Behind the visible front of a cabinet drawer, this part joins that front to the drawer box and braces its finger pull against a 100 N tug. Heights are from the front's lower edge. The front is 0.8 mm steel, 398.4 mm wide inside its 22 mm deep side flanges; at 153 mm its face starts to slope back at 55 degrees. Two drawer sides of 0.6 mm sheet meet the part with their outer faces 379.6 mm apart. Each has two hooks, 8 mm wide with a 5 mm nose pointing up, centred at 28 and 119 mm, and an M4 screw 8 mm inside its outer face at 146 mm. The drawer's floor is screwed on at mid-width, at 16 mm. Ball slides beside the box allow only a few tenths of a millimetre of error in its width. Quantity: 6,000 a year.

Because the width of the box matters most, one flat sheet sets it. Four slots, 1.2 x 13.6 mm, are laser cut in the same plate and take the sides' hooks with 0.15 mm of play a side after coating. A side enters low, is raised, and its noses catch behind the plate.

The plate is 0.6 mm DC01 with a 12 mm flange on each edge. Three flanges lie against the front's own flanges, with 0.15 mm of play at each side. The top one is folded to 55 degrees, so it lies along the back of the slope and carries the tug straight into the plate. All four point rearward, where welding electrodes can reach both faces of the lap.

The two upper screws sit close under the top fold, where the pull comes in. Their 4.5 mm holes, and the one for the floor, have weld nuts, fitted before powder coating.

CAD program (CadQuery, mm):

```python
"""Inner front, lying flat: y is the height above the drawer front's lower edge, and z points forward."""

from math import atan2, cos, pi, sin, tan
import cadquery as cq

T = 0.6
FRONT_T = 0.8
BEND_R = 1.0  # inside
RELIEF = 2  # notch at the ends of a bend
TAB_W = 8
HOOK_H = 5
CLOSE = 0.6
CLEAR = 4.5
WIDTH = 450
STILE = 22
OPENING = WIDTH - 2 * STILE
GAP = 3
FRONT_W = OPENING - 2 * GAP
FRONT_D = 22  # depth of the drawer front
FACE_H = 153
SLOPE_H = 15
SLOPE = atan2(FRONT_D - FRONT_T, SLOPE_H)
INNER_D, NEST = 12, 0.15  # NEST: play a side in the drawer front
INNER_H = FACE_H - FRONT_T * tan(SLOPE / 2) + (FRONT_D - INNER_D - FRONT_T) / tan(SLOPE)  # up to the back of the slope
SLIDE_W, SLIDE_FLOAT = 12.7, 0.5  # the coats take 0.15 of the float
SLIDE_ROOM = SLIDE_W + SLIDE_FLOAT
BOX_W, BOX_H = OPENING - 2 * SLIDE_ROOM, 150
BOX_MID = 83  # middle of box and slide, above the front's lower edge
BOX_SCREW_X, BOX_SCREW_Z = BOX_W / 2 - 8, BOX_H / 2 - 12  # close under the inner front's top fold, where the pull comes in
HOOK_Z = (-55, 36)
TRAY_H = 15
TRAY_SCREW_Z = -BOX_H / 2 + T + TRAY_H / 2
BOX_HOLES = [(-BOX_SCREW_X, BOX_SCREW_Z), (BOX_SCREW_X, BOX_SCREW_Z), (0, TRAY_SCREW_Z)]  # for the two sides and the bottom
BOTH = (-1, 1)


def flange(length, height, angle=pi / 2):
    """A strip along y, folded down at x = 0."""
    tip_x, tip_z = height * cos(angle), T - height * sin(angle)
    inner_x = -T * tan(angle / 2)
    return (
        cq.Workplane("XZ")
        .polyline([
            (-RELIEF, T),
            (0, T),
            (tip_x, tip_z),
            (tip_x - T * sin(angle), tip_z - T * cos(angle)),
            (inner_x, 0),
            (-RELIEF, 0),
        ])
        .close()
        .extrude(length / 2, both=True)
        .edges(cq.selectors.NearestToPointSelector((inner_x, 0, 0)))
        .fillet(BEND_R)
        .edges(cq.selectors.NearestToPointSelector((0, 0, T)))
        .fillet(BEND_R + T)
    )


width, height, middle = FRONT_W - 2 * (FRONT_T + NEST), INNER_H - FRONT_T, (INNER_H + FRONT_T) / 2
flat_w, flat_h = width - 2 * RELIEF, height - 2 * RELIEF

# Holes and slots for the sides and the bottom, about the middle of the drawer box
inner = (
    cq.Workplane("XY", origin=(0, middle, 0))
    .box(flat_w, flat_h, T, centered=(True, True, False))
    .faces(">Z")
    .workplane(origin=(0, BOX_MID, T))
    .pushPoints(BOX_HOLES)
    .hole(CLEAR)
    .pushPoints([(s * (BOX_W - T) / 2, z - (HOOK_H + CLOSE) / 2) for s in BOTH for z in HOOK_Z])
    .rect(T + CLOSE, TAB_W + HOOK_H + CLOSE)
    .cutThruAll()
)

bottom = flange(flat_w, INNER_D).rotate((0, 0, 0), (0, 0, 1), -90).translate((0, FRONT_T, 0))
top = flange(flat_w, INNER_D, SLOPE).rotate((0, 0, 0), (0, 0, 1), 90).translate((0, INNER_H, 0))  # braces the finger pull
right = flange(flat_h, INNER_D).translate((width / 2, middle, 0))
left = right.mirror("YZ")

result = inner.union(bottom).union(top).union(right).union(left)
```
